Grippers and torches bolt to this flange at the very end of a robot arm. Behind it is the output of the last reducer. Angles count from one of the tool's threads, anticlockwise as seen from the tool.

- Tool side: ISO 9409-1-40-4-M6, with a 50 mm h8 outside, a 25 mm H7 recess, four M6 on a 40 mm circle, and a 6 mm H7 pin hole on that circle at 45°.
- Reducer side: a 16 mm spigot, 4 mm long. Six M4 threads at 18.5 mm radius, in pairs 15° either side of 135°, 225° and 315°. One 4 mm pin, standing out 4 mm, at 13 mm radius and 45°.
- A witness line across the rim of the reducer side, at 0°. It meets the mark on the wrist when the last axis is at zero.
- Nothing but the tool may stand above the front face.
- Load: 6 kg, and 34 N m peak torque.
- Tools are changed often; spatter and oil mist.
- 1,500 a year.

Tools come and go, so the threads and the pin hole wear first. That rules out aluminium. Tempered 42CrMo4 is hard enough as it comes and can still be turned, drilled and reamed, then blackened.

The standard fixes the front, so what remains is to fit the reducer's screws between the tool's. The three pairs lie in three of the gaps between the M6 threads, and the pin hole has the fourth. About 3 mm of metal stays between a sunk head and the nearest M6.

The flange is 15 mm thick. The heads sink 6 mm, below the face, which leaves 9 mm under them to clamp, and the M6 threads can be 10 mm deep without breaking through. The recess is 6 mm deep, and behind it a 16 mm bore centres on the spigot. Peak torque asks 34 / (6 × 0.0185) = 306 N of each screw.

CAD program (build123d, mm):

```python
"""Tool flange. z runs toward the tool and counts from the wrist's centre: the reducer side is at 85, the front face at 100."""

import math
from collections import namedtuple
from build123d import *

FLANGE_X = 100
LEAD_IN = 0.5
DOWEL_SLIP = 0.03  # on a dowel's hole in the piece that comes off
SMALL_DOWEL = (4, 6)
MARK_WIDTH, MARK_DEPTH = 1, 0.6  # witness marks, which are in line when their axis is at zero
DRILL_POINT = 140
PITCH = {2.5: 0.45, 3: 0.5, 4: 0.7, 5: 0.8, 6: 1, 8: 1.25, 10: 1.5}
CLEARANCE = {2.5: 2.7, 3: 3.4, 4: 4.5, 5: 5.5, 6: 6.6, 8: 9, 10: 11}
GLAND_WIDTH = 3
GLAND_DEPTH = 1.55
WRIST_FRONT = 32
ADAPTER_T = 16
TWIST_LENGTH = 37
TOOL_D, TOOL_RECESS, TOOL_CIRCLE, TOOL_PIN = 50, 25, 40, 6  # ISO 9409-1-40-4-M6


def polar(radius, angle, centre=(0, 0)):
    return centre[0] + radius * math.cos(math.radians(angle)), centre[1] + radius * math.sin(math.radians(angle))


def bolt_circle(d, count, first=0, centre=(0, 0)):
    return [polar(d / 2, first + 360 * k / count, centre) for k in range(count)]


def spot(side, level, at=(0, 0)):
    return Vector({"X": (level, *at), "Y": (at[0], level, at[1]), "Z": (*at, level)}[side[1]])


def outward(side):
    return spot(side, int(side[0] + "1"))


def on(side, level, at=(0, 0), turn=0):
    """A place on a face, with z out of the metal."""
    return Plane(spot(side, level, at), spot(side, 0, polar(1, turn)), outward(side)).location


def arcs(discs):
    """Start, middle, end and radius of the arc that each disc gives to its outline."""
    normals = []
    for a, b in zip(discs, [*discs[1:], discs[0]]):
        lean = math.acos(max(-1, min(1, (a[2] - b[2]) / math.dist(a[:2], b[:2]))))
        normals.append(math.degrees(math.atan2(b[1] - a[1], b[0] - a[0]) - lean))
    found = []
    for (u, v, r), start, end in zip(discs, [normals[-1], *normals], normals):
        sweep_angle = (end - start) % 360 if r > 0 else -((start - end) % 360)
        found.append((*(polar(r, start + sweep_angle * part, (u, v)) for part in (0, 0.5, 1)), r))
    return found


def outline(side, level, discs):
    """The sketch of an outline, laid on a side."""
    with BuildSketch() as sketch:
        if len(discs) == 1:
            with Locations(discs[0][:2]):
                Circle(discs[0][2])
        else:
            bends = arcs(discs)
            with BuildLine():
                for (start, middle, end, _), after in zip(bends, [*bends[1:], bends[0]]):
                    ThreePointArc(start, middle, end)
                    Line(end, after[0])
            make_face()
    plane = {"X": Plane.YZ.offset(level), "Y": Plane.XZ.offset(-level), "Z": Plane.XY.offset(level)}[side[1]]
    face = plane * sketch.face()
    return face if face.normal_at().dot(outward(side)) > 0 else -face


def chamfered(section):
    """The corners (diameter, z) of a turned section; a third size chamfers that corner."""
    points = []
    for before, (d, z, *size), after in zip([section[-1], *section], section, [*section[1:], section[0]]):
        here = Vector(d / 2, z)
        ends = [here + (Vector(p[0] / 2, p[1]) - here).normalized() * size[0] for p in (before, after)] if size else [here]
        points += [(2 * p.X, p.Y) for p in ends]
    return points


def half_section(section):
    """The sketch that a turned piece is revolved from."""
    with BuildSketch(Plane.XZ) as sketch:
        Polygon(*[(d / 2, z) for d, z in chamfered(section)], align=None)
    return sketch.sketch


def turned(section):
    with BuildPart() as piece:
        revolve(half_section(section), Axis.Z)
    return piece.part


Facing = namedtuple("Facing", "side level discs stock", defaults=[8])  # a machined face within an outline
Bore = namedtuple("Bore", "side level at d depth fit", defaults=[False])  # a fit has a lead-in and a band on the drawing
Gland = namedtuple("Gland", "side level at d")  # an O-ring's groove, by its mean diameter
Mark = namedtuple("Mark", "side level at")  # a witness line between two places
Spigot = namedtuple("Spigot", "side level at d depth around fit", defaults=[False])  # a journal, cut out of a boss
Drilled = namedtuple("Drilled", "side level at d depth")
Reamed = namedtuple("Reamed", "side level at d depth")
Tapped = namedtuple("Tapped", "side level at d depth fine", defaults=[None])  # fine: a pitch other than the coarse one


def pilot_hole(cut):
    """Diameter and depth of the drill that goes first."""
    if isinstance(cut, Tapped):
        pitch = cut.fine or PITCH[cut.d]
        return round(cut.d - pitch + 0.01, 1), cut.depth + 2 * pitch
    return (round(cut.d) - 0.2, cut.depth + 1) if isinstance(cut, Reamed) else (cut.d, cut.depth)


def cut_section(cut):
    if isinstance(cut, Gland):
        return [(cut.d - GLAND_WIDTH, 0), (cut.d - GLAND_WIDTH, -GLAND_DEPTH), (cut.d + GLAND_WIDTH, -GLAND_DEPTH), (cut.d + GLAND_WIDTH, 0)]
    if isinstance(cut, Spigot):
        mouth = [(cut.d - 2 * LEAD_IN, 0), (cut.d, -LEAD_IN)] if cut.fit else [(cut.d, 0)]
        return [*mouth, (cut.d, -cut.depth), (cut.around, -cut.depth), (cut.around, 0)]
    if isinstance(cut, Bore):
        mouth = [(cut.d, -LEAD_IN), (cut.d + 2 * LEAD_IN, 0)] if cut.fit else [(cut.d, 0)]
        return [(0, 0), (0, -cut.depth), (cut.d, -cut.depth), *mouth]
    d, depth = pilot_hole(cut)
    step = [] if isinstance(cut, Drilled) else [(d, -cut.depth), (cut.d, -cut.depth)]
    return [(0, 0), (0, -depth - d / 2 / math.tan(math.radians(DRILL_POINT / 2))), (d, -depth), *step, (cut.d, 0)]


def machine(cuts):
    """Takes faces, bores, grooves and holes out of the part that is being built."""
    for cut in cuts:
        if isinstance(cut, Facing):
            extrude(outline(cut.side, cut.level, cut.discs), cut.stock, dir=outward(cut.side), mode=Mode.SUBTRACT)
        elif isinstance(cut, Mark):
            extrude(outline(cut.side, cut.level, [(*at, MARK_WIDTH / 2) for at in cut.at]), MARK_DEPTH, dir=-outward(cut.side), mode=Mode.SUBTRACT)
        else:
            tool = turned(cut_section(cut))
            with Locations(*[on(cut.side, cut.level, at) for at in cut.at]):
                add(tool, mode=Mode.SUBTRACT)


Round = namedtuple("Round", "section teeth keyway key_seat cuts ground", defaults=[None, None, None, (), ()])  # ground: diameters that fit


def tip_d(teeth):
    return teeth.module * (teeth.count + 2 + 2 * teeth.shift)


def tooth_gaps(teeth):
    """The sketch of all that the hob takes away: involute flanks at 20 degrees."""
    pressure = math.radians(20)
    pitch_r, tip_r = teeth.module * teeth.count / 2, tip_d(teeth) / 2 + 0.05
    base_r, root_r = pitch_r * math.cos(pressure), tip_d(teeth) / 2 - 2.25 * teeth.module
    thickness = teeth.module * (math.pi / 2 + 2 * teeth.shift * math.tan(pressure)) - teeth.thinned

    def half_angle(r):
        roll = math.acos(min(base_r / r, 1))
        return math.degrees(thickness / 2 / pitch_r + math.tan(pressure) - pressure - math.tan(roll) + roll)

    foot_r, step = max(base_r, root_r), 360 / teeth.count
    radii = (foot_r, (foot_r + tip_r) / 2, tip_r)
    edges = []
    for k in range(teeth.count):
        rising, falling = ([polar(r, k * step + side * half_angle(r)) for r in radii] for side in (-1, 1))
        roots = [polar(root_r, k * step + turn) for turn in (-half_angle(foot_r), half_angle(foot_r), step - half_angle(foot_r))]
        edges += [Edge.make_three_point_arc(*rising), Edge.make_line(rising[2], falling[2]), Edge.make_three_point_arc(*falling), Edge.make_line(*roots[1:])]
        if foot_r > root_r:
            edges += [Edge.make_line(roots[0], rising[0]), Edge.make_line(falling[0], roots[1])]
    with BuildSketch(Plane.XY.offset(teeth.start)) as gaps:
        Circle(tip_r + 1)
        add(Face(Wire(edges)), mode=Mode.SUBTRACT)
    return gaps.sketch


def key_slot(seat):
    return outline("+X", seat.floor, [(0, z, seat.width / 2) for z in (seat.start + seat.width / 2, seat.end - seat.width / 2)])


TWIST_X = WRIST_FRONT + ADAPTER_T
TOOL_SEAT, TOOL_SPIGOT, TOOL_SUNK, TOOL_DOWEL = TWIST_X + TWIST_LENGTH, 16, 6, polar(13, 45)
TOOL_SCREWS = [polar(18.5, middle + spread) for middle in (135, 225, 315) for spread in (-15, 15)]
TOOL_FLANGE = Round(
    [(TOOL_SPIGOT, TOOL_SEAT, 0.5), (TOOL_D - 0.02, TOOL_SEAT, 0.5), (TOOL_D - 0.02, FLANGE_X, 0.5), (TOOL_RECESS, FLANGE_X, 0.5), (TOOL_RECESS, FLANGE_X - 6),
        (TOOL_SPIGOT, FLANGE_X - 6)],
    cuts=[
        Drilled("+Z", FLANGE_X, TOOL_SCREWS, CLEARANCE[4], 16),
        Bore("+Z", FLANGE_X, TOOL_SCREWS, 8, TOOL_SUNK),
        Tapped("+Z", FLANGE_X, bolt_circle(TOOL_CIRCLE, 4), 6, 10),
        Reamed("+Z", FLANGE_X, [polar(TOOL_CIRCLE / 2, 45)], TOOL_PIN, 8),
        Reamed("-Z", TOOL_SEAT, [TOOL_DOWEL], SMALL_DOWEL[0] + DOWEL_SLIP, 4.5),
        Mark("-Z", TOOL_SEAT, [(TOOL_D / 2 - 4, 0), (TOOL_D / 2 + 1, 0)]),
    ],
)
piece = TOOL_FLANGE

with BuildPart() as part:
    revolve(half_section(piece.section), Axis.Z)
    machine(piece.cuts)
    if piece.keyway:
        with Locations((0, 0, piece.keyway.start)):
            Box(piece.keyway.reach, piece.keyway.width, piece.keyway.end - piece.keyway.start, align=(Align.MIN, Align.CENTER, Align.MIN), mode=Mode.SUBTRACT)
    if piece.key_seat:
        extrude(key_slot(piece.key_seat), 10, dir=(1, 0, 0), mode=Mode.SUBTRACT)
    if piece.teeth:
        extrude(tooth_gaps(piece.teeth), piece.teeth.end - piece.teeth.start, dir=(0, 0, 1), mode=Mode.SUBTRACT)

result = part.part
```
